We need a plate that closes a desk walker's gearbox from below. It holds a long trough, the worm's carrier, up against the frame deck. Take z = 0 at the frame deck's top face; that deck is 2.5 mm thick, so its underside is at z -2.5.

The carrier runs from y -62 to 56.6. Its keel is 14 mm wide at z -7.8, widens at 45° to 23.2 mm at z -3.2, then goes straight up to z -2.5. It must not shift sideways, and it presses down with about 2 N.

The frame deck has four holes at (±18, ±72.5): the two at y -72.5 are 10.5 mm round, the two at y 72.5 are slots 10.5 mm wide and 11.3 mm long in y, for shrinkage. Our standard C-clip, 13 mm across for an 8.8 mm neck, can go on above them. A pulley with its belt, 18 mm across, turns at y 58 to 67 and reaches down to z -7.1; the belt has to come off over its rear end. Make 20 a year, no moulds.

The job is to clamp one piece and stay removable. I make it a flat plate, 162 x 55 x 2.5 mm, printed in PLA with its stubs upward; 20 a year doesn't justify anything else.

The carrier's 45° keel does the locating. I cut the same slope through the plate with 0.1 mm of play, so the keel is still loose by that much when the plate meets the frame deck. The carrier's own 2 N then settles it 0.1 mm lower in the plate, central between the two slopes. The plate sinks too: its 1.7 mm grooves start 0.1 mm above the frame deck and hold the 1.5 mm clips in their middle, another 0.1 mm up, so it hangs 0.2 mm down before the clips bear. As drawn, the carrier thus ends 0.3 mm below the frame deck, not up against it. To hold it there, the grooves must come 0.2 mm lower and the slopes 0.1 mm higher. The plate itself can still shift sideways by 0.2 mm each way, which is the play of its 10.1 mm stubs in the 10.5 mm holes, and it takes the carrier along. So the part as drawn misses the need that the carrier must not shift sideways. The two stubs at x 18 must be 10.6 mm thick over their lowest 2 mm and be sanded to a push fit in the frame deck; the other two can keep their play. The seat is 0.5 mm longer than the carrier at the front, for shrinkage. A small upright land along the lower edges saves the slope from ending in a knife edge.

Four 10.1 mm stubs pass up through the frame deck and end in clip grooves, so no screws are needed.

For the pulley there is an opening 22 mm wide, which leaves 2 mm on each side of the belt. It runs back to y 73, so that the belt can be rolled off the free end.

The part in build123d (millimetres):

```python
"""Bottom deck."""

from build123d import *

HOLE_D = 10.5
RUN_PLAY = 0.4
PIN_D = HOLE_D - RUN_PLAY
STUB_BORE = 5.5
NECK_D = 8.8
GROOVE_W, GROOVE_LEDGE = 1.7, 0.1
HEAD_H = 1.3
END_PLAY = 0.1
STUD_H = END_PLAY + GROOVE_W + HEAD_H
EDGE, ROUND = 0.4, 0.7
DECK_T = 2.5
POST_D = 11
COLLAR_D = 15
BOTTOM_HALF, BOTTOM_END = 27.5, 81
CORNER_R = 8
STUBS = [(x, y) for x in (-18, 18) for y in (-72.5, 72.5)]
BEARING_W = 4
BEARING_Y = (-62, 52.6)
FRONT_ROOM = 0.5  # ahead of the carrier, for the prints' shrinkage
SHIELD_T = 1.1
CARRIER_FLOOR = -7.8
CARRIER_HALF = 7
LAND = 0.7
CARRIER_SPAN = (BEARING_Y[0], BEARING_Y[1] + BEARING_W)
SEAT_SPAN = (CARRIER_SPAN[0] - FRONT_ROOM, CARRIER_SPAN[1] + END_PLAY)
BELT_BAY_W, BELT_BAY, BELT_BAY_R = 22, (CARRIER_SPAN[1] + END_PLAY + SHIELD_T, 73), (2, 5)


def stud_outline(seat, way=1):
    """Radius and height of a pin's end beyond the face at seat: the clip's groove and the head."""
    r, ledge, neck = PIN_D / 2, PIN_D / 2 - GROOVE_LEDGE, NECK_D / 2
    low, high = END_PLAY, END_PLAY + GROOVE_W
    steps = [(r, low), (ledge, low), (neck, low + ledge - neck), (neck, high - ledge + neck), (ledge, high), (r, high), (r, STUD_H - EDGE), (r - EDGE, STUD_H)]
    return [(x, seat + way * z) for x, z in steps]


def turned(outline):
    """A solid of revolution about z from (radius, height) points."""
    return Solid.revolve(Face(Wire.make_polygon([(r, 0, z) for r, z in outline])), 360, Axis.Z)


def post(foot, seat, bore, depth, stout=False, flare=0):
    """A post from foot that takes a clip at seat. A stout one steps in under the deck that it carries."""
    r, top, deck = PIN_D / 2, seat + STUD_H, seat - DECK_T
    step = [(POST_D / 2, deck - flare), (COLLAR_D / 2, deck - EDGE), (COLLAR_D / 2, deck)] if flare else [(POST_D / 2, deck)]
    shank = [(POST_D / 2, foot), *step, (r, deck)] if stout else [(r, foot)]
    return turned([(0, foot), *shank, *stud_outline(seat), (bore / 2 + EDGE, top), (bore / 2, top - EDGE), (bore / 2, top - depth), (0, top - depth)])


def level_face(part, height):
    return max((f for f in part.faces().filter_by(Plane.XY) if abs(f.center().Z - height) < 1e-4), key=lambda f: f.area)


def outer_rim(part, height):
    """The edges round the outside of the largest level face at that height."""
    return level_face(part, height).outer_wire().edges()


def cut_outs(part, height):
    """The wires round the openings in the largest level face at that height."""
    return level_face(part, height).inner_wires()


def carrier_section(play=0):
    """Across the carrier's keel, which lies in the bottom deck's seat, under the frame deck"""
    foot, flank_top = CARRIER_HALF + play, -DECK_T - LAND
    half = [(foot, CARRIER_FLOOR), (foot + flank_top - CARRIER_FLOOR, flank_top), (foot + flank_top - CARRIER_FLOOR, play - DECK_T)]
    return Face(Wire.make_polygon([(x, 0, z) for x, z in half] + [(-x, 0, z) for x, z in half[::-1]]))


def belt_bay():
    """The opening behind the carrier in which the worm's pulley turns, with room to roll the belt off its end"""
    with BuildSketch(mode=Mode.PRIVATE) as bay:
        with Locations((0, sum(BELT_BAY) / 2)):
            Rectangle(BELT_BAY_W, BELT_BAY[1] - BELT_BAY[0])
        for end, radius in zip((0, -1), BELT_BAY_R):
            fillet(bay.vertices().group_by(Axis.Y)[end], radius)
    return bay.sketch


with BuildPart() as deck:
    with BuildSketch(Plane.XY.offset(-2 * DECK_T)):
        RectangleRounded(2 * BOTTOM_HALF, 2 * BOTTOM_END, CORNER_R)
        add(belt_bay(), mode=Mode.SUBTRACT)
    extrude(amount=DECK_T)
    fillet(outer_rim(deck.part, -DECK_T), ROUND)
    # A lead-in for the worm's pulley
    chamfer(cut_outs(deck.part, -DECK_T).edges(), EDGE)
    # The carrier's seat, with a land along its lower edges
    seat_l = SEAT_SPAN[1] - SEAT_SPAN[0]
    extrude(carrier_section(END_PLAY).moved(Pos(0, SEAT_SPAN[0])), seat_l, dir=(0, 1, 0), mode=Mode.SUBTRACT)
    with Locations((0, sum(SEAT_SPAN) / 2, -2 * DECK_T)):
        Box(2 * (CARRIER_HALF + END_PLAY - 2 * DECK_T + LAND - CARRIER_FLOOR), seat_l, 2 * LAND, mode=Mode.SUBTRACT)
    with Locations(*STUBS):
        add(post(-DECK_T, 0, STUB_BORE, STUD_H + DECK_T - 1))

result = deck.part
```
